In a small humanoid's shoulder, one actuator swings the arm forward and a second lifts it sideways. This bracket links them.

Datum: middle of the second actuator's axis; z forward along that axis, x toward the body.

- Second actuator: Ø20 discs with outer faces 51.1 apart, four screw pilots on a Ø14 circle in each, and a centre screw that must stay in reach. Its case is 37 × 20.14, 10 from axis to head and 30 to tail. The tail points down when the arm hangs, and swings outward from there by up to 170°, never toward the body.
- First actuator: one Ø20 disc facing the arm at x 22.5, with its axis along x. It has the same pilots and centre screw, and can be set to within 2° of any angle. The body's side wall lies behind it, at x 28.
- The arm's lead, a 2.6 bundle that a tie closes to 2.4, with a 7.8 × 4.5 plug, arrives from behind and must be held here so that its plugs aren't pulled.
- Stall torque of either actuator: 1.67 N m. A loaded arm stretched sideways bends the x = 22.5 joint with 0.3 N m.
- 4,000 a year.

Three discs meet here, two on one axis and one across it. A U does it: two cheeks for the second actuator, and the web screwed flat on the first one's disc. I make it of 1.5 mm 5052-H32, laser-cut and folded, with cheeks 51.5 mm apart inside.

A 5 mm lip along each side of the web stiffens it against the arm's bending. The lips' bends leave only 15 mm of flat. With the four web screws along and across, two would sit 7 mm out and their heads would ride on the bends. Turned by 45° they sit 4.95 mm out, and a 3.8 mm head stays on the flat.

The lead needs a way in from behind that doesn't cross the joint's edges. I open the rear corner over 8.2 mm, enough for the plug's 7.8, reaching 6 mm into the web and 5 mm into the cheek. Just inside, two slots leave a 2.4 mm bar, and a cable tie round the bar holds the lead.

CAD program (CadQuery, mm):

```python
"""Shoulder yoke. Its web is screwed to the shoulder pitch servo's horn. The arm's lead comes in through the rear corner, and is tied to the bar between two slots."""

import cadquery as cq

SHEET = 1.5  # brackets, deck and feet
M2_CLEAR = 2.3
FORK_PLAY = 0.2  # on each side of a servo in its bracket, for the coat and the bends; the screws draw it shut
HORN_FACE = 51.1 / 2
HORN_PCD = 14
CHEEK = 21
HORN_FORK = HORN_FACE + FORK_PLAY
ACCESS_D = 8
SHOULDER_REACH = 22.5  # from the axis to the outside of the web
WEB_HOLES, WEB_TURN = [(0, -14), (0, 14)], 45
YOKE_LIP, YOKE_LIP_HALF = 5, 23.2
YOKE_WINDOW = (8.2, 6, 5)  # in the shoulder yoke's rear corner: its height, and its reach into web and cheek
YOKE_TIE_Y, TIE_SLOT = 18, (2, 3.2)  # behind the pitch axis
GRIP_D = 2.4  # a clip or tie closes to this on a lead's three cores, which pack into 2.6

BEND = 2 * SHEET  # outside radius of a bend


def channel(plane, half, end, length):
    """A folded channel with its web at SHOULDER_REACH and its flanges running back to x = end; `half` and `length` are half sizes."""
    outside, inside = SHOULDER_REACH, SHOULDER_REACH - SHEET
    bend = SHOULDER_REACH - BEND
    return (
        cq.Workplane(plane)
        .moveTo(end, -half)
        .lineTo(bend, -half)
        .tangentArcPoint((outside, BEND - half), relative=False)
        .lineTo(outside, half - BEND)
        .tangentArcPoint((bend, half), relative=False)
        .lineTo(end, half)
        .lineTo(end, half - SHEET)
        .lineTo(bend, half - SHEET)
        .tangentArcPoint((inside, half - BEND), relative=False)
        .lineTo(inside, BEND - half)
        .tangentArcPoint((bend, SHEET - half), relative=False)
        .lineTo(end, SHEET - half)
        .close()
        .extrude(length, both=True)
    )


half, (high, in_web, in_cheek) = HORN_FORK + SHEET, YOKE_WINDOW
SHOULDER_WEB = cq.Plane((SHOULDER_REACH, 0, 0), (0, -1, 0), (-1, 0, 0))

# round-ended cheeks that take the horns, about z
cheek_outline = (
    cq.Workplane("XY")
    .moveTo(0, -CHEEK / 2)
    .lineTo(SHOULDER_REACH, -CHEEK / 2)
    .lineTo(SHOULDER_REACH, CHEEK / 2)
    .lineTo(0, CHEEK / 2)
    .threePointArc((-CHEEK / 2, 0), (0, -CHEEK / 2))
    .close()
    .extrude(half + 1, both=True)
)
horn_holes = (
    cq.Workplane("XY")
    .circle(ACCESS_D / 2)
    .polarArray(HORN_PCD / 2, 0, 360, 4)
    .circle(M2_CLEAR / 2)
    .extrude(half + 1, both=True)
)
# clears the web's sides between the cheeks' bends, for the lips
web_sides = (
    cq.Workplane("YZ", origin=(SHOULDER_REACH, 0, 0))
    .rarray(CHEEK, 1, 2, 1)
    .box(2 * BEND, 2 * (half - BEND), 2 * BEND)
)
fork = channel("XZ", half, -CHEEK, CHEEK).intersect(cheek_outline).cut(horn_holes).cut(web_sides)

# a lip along each side of the web
lips = (
    channel("XY", CHEEK / 2, SHOULDER_REACH - YOKE_LIP, YOKE_LIP_HALF)
    .edges("<X and |Y")
    .fillet(1)
)

# an eye in the web's middle, four holes round that, and one toward each end
web_holes = (
    cq.Workplane(SHOULDER_WEB)
    .circle(ACCESS_D / 2)
    .polarArray(HORN_PCD / 2, WEB_TURN, 360, 4)
    .circle(M2_CLEAR / 2)
    .pushPoints(WEB_HOLES)
    .circle(M2_CLEAR / 2)
    .extrude(BEND)
)

corner = (SHOULDER_REACH, 0, -half)
web_window = cq.Workplane("XY", origin=corner).box(2 * BEND, high, 2 * in_web).edges("|X").fillet(1)
cheek_window = cq.Workplane("XY", origin=corner).box(2 * in_cheek, high, 2 * BEND).edges("|Z").fillet(1)
tie_slots = (
    cq.Workplane("YZ", origin=(SHOULDER_REACH, 0, -YOKE_TIE_Y))
    .rarray(GRIP_D + TIE_SLOT[0], 1, 2, 1)
    .box(*TIE_SLOT, 2 * BEND)
    .edges("|X")
    .fillet(0.3)
)

result = fork.union(lips).cut(web_holes).cut(web_window).cut(tie_slots).cut(cheek_window)
```
